- Front link of the folding stay that keeps a stepladder open.
- Its two pivots are 226 mm apart.
- At the rail it turns on a 7 mm shoulder, 3.8 mm long, between an 11 mm head and a 15 mm washer. The shoulder's axis is tilted 3.6° to the arm's.
- At the other end a 6 mm rivet joins it to a locking clip, which is made to suit the arm's thickness. The clip rubs on both faces up to 7 mm from the rivet; beyond that its cheeks stand 0.8 mm off each face and reach 20.5 mm out. Its flat roof, 11 mm above the rivet, must stop the arm by its upper edge, 20.5 mm out, when the arm rises 4° toward the rail.
- Tension up to 195 N, and 1.5 times that without damage. It also gets knocked in vans.
- Needed: 200,000 a year.

Tension hardly loads it. At the larger hole, (19 - 7.3) x 2.66 = 31 mm² carries 293 N at 9 MPa. The clip and the knocks decide the shape.

The stop fixes the width. At 20.5 mm out and 4° up, the roof is 9.5 mm from the arm's centre line, so the arm is 19 mm wide with straight edges.

I blank it from 2.66 mm S355 in a progressive die, tumble it and zinc plate it. The thickness leaves 1.1 mm of play on the 3.8 mm shoulder, enough for the 3.6° tilt between head and washer. The eye there is 7.3 mm, and the clip's end has a 6.2 mm hole.

A pressed rib, 1 mm high, stiffens the middle against sideways bending. It starts about 41 mm from the clip's rivet, so the clip covers only flat metal, and about 25 mm from the rail pivot. Both ends are round.

CAD program (FreeCAD, mm):

```python
"""Front spreader arm."""

import FreeCAD as App
import Part
from FreeCAD import Vector

FRONT_ARM, ARM_W, ARM_T = 226, 19, 2.66
ARM_FLATS, ARM_RIB = (32, 16), (3, 1)  # flat ends; width and height of the rib
PIVOT_HOLE = 6.2
ARM_EYE = 7.3
RIB_END = 3.5  # the rib's distance from a flat end, in thicknesses

# A strip with round ends and a hole in each
r = ARM_W / 2
outline = Part.Wire([
    Part.LineSegment(Vector(0, -r, 0), Vector(FRONT_ARM, -r, 0)).toShape(),
    Part.Arc(Vector(FRONT_ARM, -r, 0), Vector(FRONT_ARM + r, 0, 0), Vector(FRONT_ARM, r, 0)).toShape(),
    Part.LineSegment(Vector(FRONT_ARM, r, 0), Vector(0, r, 0)).toShape(),
    Part.Arc(Vector(0, r, 0), Vector(-r, 0, 0), Vector(0, -r, 0)).toShape(),
])
strip = Part.Face(outline).extrude(Vector(0, 0, ARM_T))
strip = strip.cut(Part.makeCylinder(PIVOT_HOLE / 2, ARM_T))
strip = strip.cut(Part.makeCylinder(ARM_EYE / 2, ARM_T, Vector(FRONT_ARM, 0, 0)))

# The pressed rib: raised on top, hollow underneath
rib_h = ARM_RIB[1]
r_top = ARM_RIB[0] / 2
r_foot = r_top + rib_h
start = Vector(ARM_FLATS[0] + RIB_END * ARM_T + r_foot, 0, 0)
end = Vector(FRONT_ARM - ARM_FLATS[1] - RIB_END * ARM_T - r_foot, 0, 0)

section = Part.makePolygon([
    Vector(start.x, -r_foot, 0),
    Vector(start.x, r_foot, 0),
    Vector(start.x, r_top, rib_h),
    Vector(start.x, -r_top, rib_h),
    Vector(start.x, -r_foot, 0),
])
rib = Part.Face(section).extrude(end - start)

# Half a cone rounds off each end
up = Vector(0, 0, 1)
start_cone = Part.makeCone(r_foot, r_top, rib_h, start, up, 180).rotated(start, up, 90)
end_cone = Part.makeCone(r_foot, r_top, rib_h, end, up, 180).rotated(end, up, -90)
rib = rib.multiFuse([start_cone, end_cone]).removeSplitter()

result = strip.fuse(rib.translated(Vector(0, 0, ARM_T))).cut(rib).removeSplitter()
Part.show(result)
```
